This cap closes a dry motor housing where a pump shaft comes out, 2 m under water. Datum: the housing's flat end face, on the shaft's axis.

- Collar on the face: bore 37.1 mm, 4.7 mm high, mouth flared. An O-ring, 34 x 2 mm, seals in it.
- Motor pilot: 13 mm across, 1 mm proud. Two screw heads, 5.6 mm across and 2.4 mm high, sit 12.5 mm out.
- Shaft seal: 10 mm outside, 5 mm long, on a 3.175 mm shaft. It must run true.
- Fixing bosses: 32 mm to each side, 5 mm up.
- Pump duct: its inlet face, a rim 46.4 mm inside and 50.2 mm outside, must stand 14.5 mm up, on the same screws (2.9 mm), in recesses 7 mm wide and 0.8 mm deep.
- Propeller: starts 9.5 mm up.
- A housing flange passes 22 mm below the axis; its round rim reaches 10 mm up.

100 L/min enters the duct from all round. An 8.6 mm finger must not. 60,000 a year.

One ABS moulding does four jobs: it seals, holds the shaft seal, spaces the duct and guards its inlet.

The O-ring sits on a 34 mm spigot, 3 mm long. In the 37.1 mm collar its room is 1.55 mm, a squeeze of 22.5%. The spigot's end has a 20° lead-in, so the ring slides on uncut, and a 36.8 mm shoulder pushes it home.

A 13.1 mm recess fits the motor's pilot and centres the shaft seal, which is pressed into a slightly tight seat. The shoulder stays clear of the collar, so the two never fight. A ring-shaped hollow 2.8 mm deep covers the screw heads.

Arms reach the bosses, and posts carry the duct at 14.5 mm. A ring of 23 mm inner radius, on three spokes, leaves 7 mm to the duct's face. It is left open below, where the flange already narrows the way in.

The mould parts under the arms.

CAD program (CadQuery, mm):

```python
"""Seal cap. Plugs the housing's collar over the motor's screws, holds the shaft seal, stands the duct off and guards its inlet; the origin is on the housing's flat, z points out along the shaft, and x points down to the flange."""

import math
import cadquery as cq

DRAFT = 1
SCREW_HOLE = 3.3
BOSS = 6.6
FLANGE_TOP = 91
PUMP_Z = 113
SEAT_X = 73.5
EAR_X = 78.5
EAR_Y = 32
DUCT_X = 88
MOTOR_PILOT = 13
SEAL_D = 10
SEAL_WIDTH = 5
SEAL_Z = 1.5
CAP_RING = 34
CAP_GLAND = 1.55
CAP_GLAND_LENGTH = 3
LEAD_ANGLE = 20
LEAD_ROUND = 0.3
SPIGOT_LEAD = 0.7
SPIGOT = 0.8
GUARD_R, GUARD_THICK, GUARD_SPOKES = (23, 25.5), 2.5, (36, 180, 324)  # the ring keeps a child's finger (8.6) from the propeller: it leaves 7 at the duct's inlet


def tan(degrees):
    return math.tan(math.radians(degrees))


def post(d, z0, z1, draft=DRAFT, at=(0, 0)):
    """A round boss or hole of diameter d at z0, narrowing toward z1."""
    height = z1 - z0
    return cq.Workplane(obj=cq.Solid.makeCone(d / 2, d / 2 - height * tan(draft), height, cq.Vector(*at, z0)))


spigot, roof, ear, reach = CAP_RING / 2, 2.8, EAR_X - SEAT_X, DUCT_X - SEAT_X
seat, hub = SEAL_Z + SEAL_WIDTH, SEAL_D / 2 + 2.4
# The O-ring slides on over the lead-in, and the shoulder behind it pushes it into the collar
lead_in, shoulder = [(spigot - SPIGOT_LEAD * tan(LEAD_ANGLE), 0), (spigot, SPIGOT_LEAD)], spigot + CAP_GLAND - 0.15
points = [(2, seat), (SEAL_D / 2 - 0.15, seat), (SEAL_D / 2 - 0.1, SEAL_Z + 0.4), (SEAL_D / 2 + 0.3, SEAL_Z - 0.3), (MOTOR_PILOT / 2 + 0.05, SEAL_Z - 0.3),
          (MOTOR_PILOT / 2 + 0.05, 0), (hub + 0.8, 0), (hub + 0.9, roof), (spigot - 1.5, roof), (spigot - 1.4, 0),
          *lead_in, (spigot, CAP_GLAND_LENGTH), (shoulder, CAP_GLAND_LENGTH), (shoulder + 0.1, ear),
          (hub + 0.1, ear), (hub, seat + 1.5), (2, seat + 1.5)]
profile = (
    cq.Sketch()
    .polygon([*points, points[0]])
    .vertices(cq.selectors.BoxSelector((lead_in[0][0] - 0.1, -0.1, -1), (spigot + 0.1, SPIGOT_LEAD + 0.1, 1)))
    .fillet(LEAD_ROUND)
    .reset()
)
cap = cq.Workplane("XZ").placeSketch(profile).revolve(360, (0, 0, 0), (0, 1, 0))

# The guard ring is open below, where the housing's flange narrows the way in
guard = cq.Workplane("XY", origin=(0, 0, ear)).circle(GUARD_R[1]).circle(GUARD_R[0]).extrude(GUARD_THICK)
for angle in GUARD_SPOKES:
    spoke = (
        cq.Workplane("XY", origin=(spigot - 1.5, 0, ear))
        .box(GUARD_R[0] + 1 - (spigot - 1.5), 2.5, GUARD_THICK, centered=(False, True, False))
        .rotate((0, 0, 0), (0, 0, 1), angle)
    )
    guard = guard.union(spoke)
opening = PUMP_Z - FLANGE_TOP - 1
guard = guard.cut(
    cq.Workplane("XY", origin=(opening, 0, ear - 1))
    .box(EAR_Y - opening, 2 * EAR_Y, GUARD_THICK + 2, centered=(False, True, False))
)
cap = cap.union(guard)

for side in (1, -1):
    arm = (
        cq.Workplane("XY", origin=(0, side * (hub - 1 + EAR_Y) / 2, ear))
        .box(BOSS - 0.6, EAR_Y - (hub - 1), 2.5, centered=(True, True, False))
    )
    cap = (
        cap.union(arm)
        .union(post(BOSS + 0.6, ear, reach + SPIGOT, at=(0, side * EAR_Y)))
        .cut(post(SCREW_HOLE + 0.2, ear, reach + 1, 0.5, (0, side * EAR_Y)))
    )

result = cap
```
